- Steadies a 19 mm sounding rod where it passes through the base of a test rig, about 1 m below the chuck at its highest.
- Datum: the rod's axis.
- A screw point 33.3 mm across its corners must pass up and down.
- If a string sticks in the ground, the rig must be able to back away and leave it standing.
- A square steel cross tube, 30 mm high, lies behind the rod with its front face 27 mm from the axis. It is the only support.
- Side load is up to 100 N, from a leaning or knocked rod. The rod turns slowly.
- Wet soil and grit.
- Yearly need: 120.

The widest thing to pass is the screw point, so the slot is 35 mm wide: 0.85 mm a side for the point and 8 mm for the rod. This is a guard against wandering, not a bearing, and grit falls straight through.

The slot is open at the front, so the rig can reverse off a stuck string.

A 6 mm plate of S235 is enough. Each arm is 14.5 mm wide at its tip and widens toward the back. A push of 100 N at the tip, 35 mm from the slot's end, gives 3,500 / (6 × 14.5² / 6) = 17 MPa even at the tip's width.

The back edge is straight and 110 mm long, and is welded to the cross tube's face. Laser cutting makes the whole outline in one pass, with 5 mm radii on the arms' outer corners.

CAD program (build123d, mm):

```python
"""Rod guide. Measured from the rod."""

import math
from build123d import *

REAR = (1, 0, 0)
RIGHT = (0, 1, 0)
UP = (0, 0, 1)
SIDES = (-1, 1)
GUIDE_TUBE_X = -208
ROD_X = -250


def plane(axis, level):
    """The sketch plane across an axis: (y, z) across x, (x, z) across y, (x, y) across z."""
    return {"x": Plane.YZ.offset(level), "y": Plane.XZ.offset(-level), "z": Plane.XY.offset(level)}[axis]


def route(corners, closed=False):
    """Lines through (point, radius) corners, with an arc at each that has a radius."""
    edges, ends = [], []
    for k, (p, r) in enumerate(corners):
        if r:
            u, v = ((corners[(k + s) % len(corners)][0] - p).normalized() for s in SIDES)
            half = math.acos(u.dot(v)) / 2
            ends.append((p + u * (r / math.tan(half)), p + (u + v).normalized() * (r / math.sin(half) - r), p + v * (r / math.tan(half))))
        else:
            ends.append((p, None, p))
    for k, (a, mid, b) in enumerate(ends):
        if mid is not None:
            edges.append(Edge.make_three_point_arc(a, mid, b))
        if (closed or k + 1 < len(ends)) and (ends[(k + 1) % len(ends)][0] - b).length > 1e-6:
            edges.append(Edge.make_line(b, ends[(k + 1) % len(ends)][0]))
    return Wire(edges)


def outline(*points):
    """A face from (u, v) or (u, v, corner radius)."""
    return Face(route([(Vector(*p[:2]), p[2] if len(p) > 2 else 0) for p in points], closed=True))


def prism(axis, face, a, b, mode=Mode.ADD):
    way = {"x": REAR, "y": RIGHT, "z": UP}[axis]
    extrude(plane(axis, min(a, b)) * face, amount=abs(b - a), dir=way, mode=mode)


back = GUIDE_TUBE_X - 15 - ROD_X
with BuildPart() as p:
    prism("z", outline((back, -55), (back, 55), (-18, 32, 5), (-18, 17.5, 2), (17.5, 17.5, 17), (17.5, -17.5, 17), (-18, -17.5, 2), (-18, -32, 5)), 0, 6)

result = p.part
```
